Background: a track robot's larger wheels are pairs of discs, one on either side of the track's guide lugs. This part joins two discs and turns with them.

All distances are from the track's middle plane, the same on both sides.

- It runs in two sealed bearings, 15 x 32 x 9 mm, whose inner rings are 20.4 mm across. They lie between 28 and 37 mm.
- The housing between the bearings has a 28 mm bore.
- Each disc has a 15 mm bore from 37 to 60 mm, then opens into a 30 mm recess.
- Discs and inner rings have to be clamped as one stack, and the discs away from the hull must come off with hand tools to change a track.
- The hull's wall is at 95 mm on one side.
- Worst load: 2.3 kN on each disc, at 58 mm.
- Mud and water; 1,200 a year.

Everything on this shaft is clamped against a central collar, so the steps do the locating.

The collar is 19 mm across and ends at 28 mm on each side. It backs the inner rings but stays below their 20.4 mm shoulders, clear of the seals. From there a 15 mm seat carries bearing and disc out to 58 mm. It stops 2 mm short of the recess floor, so that the nut presses on the disc and not on the shaft's step.

M10 ends run out to 77 mm, enough for a 4 mm heavy washer and a lock nut. Only the disc away from the hull comes off in place. A disc has to slide 40 mm to leave the shaft, which would put the other one's recess floor at 100 mm, past the hull's wall.

Each end has a 5 mm hexagon socket, 5 mm deep, so that a key holds the shaft while a cranked ring spanner turns the nut. With plain ends nothing would hold it, as it turns freely in its bearings, and a spanner on the far nut might undo that one instead. The socket's corners leave 1.2 mm to the root of the M10 thread. Only the socket away from the hull can be reached in place; with one in each end, the shaft can go in either way round.

The load's lever to the bearing's middle is 25.5 mm: 2,300 x 25.5 = 59 N m, or 177 MPa in 15 mm. That suits C45, turned from bar, broached for the sockets and zinc-plated.

The model, in CadQuery:

```python
"""Spindle."""

import cadquery as cq

LEAD_IN = 0.5
PLATE, FRAME_V = 5, 32
FRAME_OUT = FRAME_V + PLATE
BEARINGS = {"6002": (15, 20.4, 32, 9), "6003": (17, 22.8, 35, 10), "6005": (25, 32, 47, 12), "3201": (12, 18.4, 32, 15.9)}  # bore, inner ring, outside, width
SPINDLE_COLLAR, SPINDLE_SEAT_V, SPINDLE_END_V = 19, 58, 77
SOCKET, SOCKET_DEPTH = 5, 5  # hexagon across flats, for the key that holds the shaft while a nut is turned


def stepped(*steps):
    """The half section of a round piece from (diameter, z from, z to) steps, with a lead-in on each outside corner."""
    line = [(0, steps[0][1])]
    for k, (d, a, b) in enumerate(steps):
        line += [(d / 2 - LEAD_IN, a), (d / 2, a + LEAD_IN)] if k == 0 or steps[k - 1][0] < d - 2 * LEAD_IN else [(d / 2, a)]
        line += [(d / 2, b - LEAD_IN), (d / 2 - LEAD_IN, b)] if k == len(steps) - 1 or steps[k + 1][0] < d - 2 * LEAD_IN else [(d / 2, b)]
    return cq.Workplane("XZ").polyline(line + [(0, steps[-1][2])]).close()


bore, _, _, width = BEARINGS["6002"]
collar, seat, end = FRAME_OUT - width, SPINDLE_SEAT_V, SPINDLE_END_V
part = stepped(
    (10, -end, -seat), (bore, -seat, -collar), (SPINDLE_COLLAR, -collar, collar), (bore, collar, seat), (10, seat, end)
).revolve(360, (0, 0), (0, 1))
for s in (1, -1):
    socket = (
        cq.Workplane("XY", origin=(0, 0, s * end))
        .transformed(rotate=(0, 0, 30))
        .polygon(6, SOCKET, circumscribed=True)
        .extrude(-s * SOCKET_DEPTH)
    )
    part = part.cut(socket)

result = part
```
